This is the skin of a solid door that closes the hot side of a server cabinet, indoors. Measure from the centre of its outer face. The frame is 2,030 high, doors stand at 600 pitch, and the frame's face lies 28 behind the door's; a seal 8 wide fills the last 4. End caps of 2 mm, with 4 mm corner radii, close top and bottom.

Hinge pins stand at x = 286.5, 9.5 behind the face, z = 0 and ±780. They rise 12 mm into the door from frame lugs that are 8 thick and reach 9 inboard. The door opens 120°; it must lift off when open but not when shut. The lock's spindle is at x = −248, z = 110, with a 22 mm boss and M5 screws 30 and 100 below it. Production is 900 a year.

I fold the skin from one sheet of 1.5 mm steel, 2,026 high, so that the caps complete the 2,030. It weighs about 16 kg. Laser and brake suit the number; the returns need gooseneck punches.

The face is 592 wide, which leaves 8 mm between doors. Sides 24 deep leave the seal its 4 mm. Returns of 28 carry the seal and stay 9 mm clear of the lock's boss.

The hinge cut-outs decide when the door comes off. In the return they end 3 mm under each lug, so a shut door rises 3 mm and stays on its pins. In the side they go 16 mm under the lug, so an open door can rise past the 12 mm pins. A 2 mm slit parts the return at each hinge for the brake. The lock gets a 22.5 hole and two of 5.5.

CAD program (FreeCAD, mm):

```python
"""Rear door."""

import FreeCAD as App
import Part
from FreeCAD import Vector

T = 2
SKIN = 1.5
SKIN_R = 2.5
EDGE_R = SKIN_R + SKIN
CLEAR = 5.5
CAB_H = 2030
DOOR_D = 24
DOOR_W = 592
RETURN_W = 28
DOOR_END = CAB_H / 2 - T
HINGE_IN = 9.5
HINGE_Z = (-780, 0, 780)
LUG_T = 8
LUG_NECK = 9
HINGE_X = DOOR_W / 2 - HINGE_IN
LIFT = 14
SHUT_LIFT = 3
LOCK_X = -248
LOCK_Z = 110
LOCK_BOSS = 22
LOCK_SCREWS = (-30, -100)


def block(x, y, z):
    """A box between the limits given for each axis."""
    return Part.makeBox(x[1] - x[0], y[1] - y[0], z[1] - z[0], Vector(x[0], y[0], z[0]))


def about(size, middle=0):
    return middle - size / 2, middle + size / 2


def round_upright(body, radius):
    """Fillet the edges of a box that run along Z."""
    edges = [e for e in body.Edges if abs(e.tangentAt(e.FirstParameter).z) > 0.99]
    return body.makeFillet(radius, edges)


def hinge_notches(body):
    """The return lies close under the frame's lugs, so that the door lifts off only when it is open."""
    for z in HINGE_Z:
        body = body.cut(block((HINGE_X - LUG_NECK - 1, DOOR_W / 2), (EDGE_R, DOOR_D), (z - LUG_T - SHUT_LIFT, z + 1)))
        body = body.cut(block((DOOR_W / 2 - EDGE_R, DOOR_W / 2), (0, DOOR_D), (z - LUG_T - LIFT - 2, z + 1)))
        body = body.cut(block((DOOR_W / 2 - RETURN_W, DOOR_W / 2), (EDGE_R, DOOR_D), about(2, z)))  # parts the return for the brake
    return body


def lock_holes(body):
    along_y = Vector(0, 1, 0)
    body = body.cut(Part.makeCylinder((LOCK_BOSS + 0.5) / 2, 2 * T, Vector(LOCK_X, 0, LOCK_Z), along_y))
    for z in LOCK_SCREWS:
        body = body.cut(Part.makeCylinder(CLEAR / 2, 2 * T, Vector(LOCK_X, 0, LOCK_Z + z), along_y))
    return body


# the skin with its side flanges and the returns that carry the seal
outside = round_upright(block(about(DOOR_W), (0, DOOR_D), about(2 * DOOR_END)), EDGE_R)
inside = round_upright(block(about(DOOR_W - 2 * SKIN), (SKIN, DOOR_D - SKIN), about(2 * DOOR_END)), SKIN_R)
door = outside.cut(inside)
door = door.cut(block(about(DOOR_W - 2 * RETURN_W), (DOOR_D - 2 * SKIN, DOOR_D), about(2 * DOOR_END)))
door = hinge_notches(door)
door = lock_holes(door)

result = door.removeSplitter()
Part.show(result)
```
